A low shelf holds a 600 x 400 crate for reject mouldings. This is its front member, the one that people pull the crate over.

Datum: x along the shelf front. Two shelf arms, 40 x 40 slotted profile with an M8 thread in the core, end against its back at x = 1420 and 1800, flush with it on top. The crate covers x = 1405 to 2005. A plastic stop bar, 590 x 30 x 10, is screwed on top with M6 screws at x = 1485 and 1925 to keep the crate from sliding out. Someone tugging at the crate may pull the bar with 300 N, at its right end at worst.

The shelf is built on site with hand tools, and damaged members get replaced there. The ends are at shin height. We need 300 a year.

The arms are 40 x 40 slotted profile, so the front is the same: the tops come flush and the slots take the stop bar's nuts anywhere along it. It is sawn to 610, which covers the crate with 5 to spare at each end, drilled in a jig and anodised.

Each joint is an M8 button screw in the arm's core, with its head caught under the lips of the front's rear slot. Two 7 mm holes go through the profile at x = 1420 and 1800, so that a key reaches the heads from the front. No bracket stands in the crate's way, and a bent member comes off with one key.

The 300 N pull at x = 2000 acts beyond the right arm, so that screw sees 300 x 580 / 380 = 460 N. The bar's top is 30 above the core, and the front tips on the lower edge of its flat back, 16 below the core, which adds up to 300 x 30 / 16 = 560 N. The 1020 N in all is still little for an M8. The sawn ends are left plain, and their open cores take push-in end caps.

The model, in CadQuery:

```python
"""Shelf front. Its length, the brief's x, runs along z here; x points back to the arms, and y up."""

import cadquery as cq

CORE = 6.8
PROFILE, SLOT_W, SLOT_LIP, SLOT_DEPTH, PROFILE_CORNER, KEY_HOLE = 40, 8.2, 4.5, 12.25, 4, 7
HALF = PROFILE / 2
SHELF_X = (1400, 2010)
SHELF_ARMS_X = (1420, 1800)

length = SHELF_X[1] - SHELF_X[0]
start = cq.Workplane("XY", origin=(0, 0, SHELF_X[0]))

part = start.rect(PROFILE, PROFILE).extrude(length).edges("|Z").fillet(PROFILE_CORNER)

# The slotted profile's outline
slot = [(SLOT_W / 2, 0), (SLOT_W / 2, SLOT_LIP), (10, SLOT_LIP), (10, 7.4), (5.15, SLOT_DEPTH)]
slot += [(-u, v) for u, v in slot[::-1]]
groove = start.polyline([(u, HALF - v) for u, v in slot]).close().extrude(length)
for angle in (0, 90, 180, 270):
    part = part.cut(groove.rotate((0, 0, 0), (0, 0, 1), angle))

part = part.cut(start.circle(CORE / 2).extrude(length))

key_holes = (
    cq.Workplane("YZ", origin=(-HALF, 0, 0))
    .pushPoints([(0, z) for z in SHELF_ARMS_X])
    .circle(KEY_HOLE / 2)
    .extrude(PROFILE)
)

result = part.cut(key_holes)
```
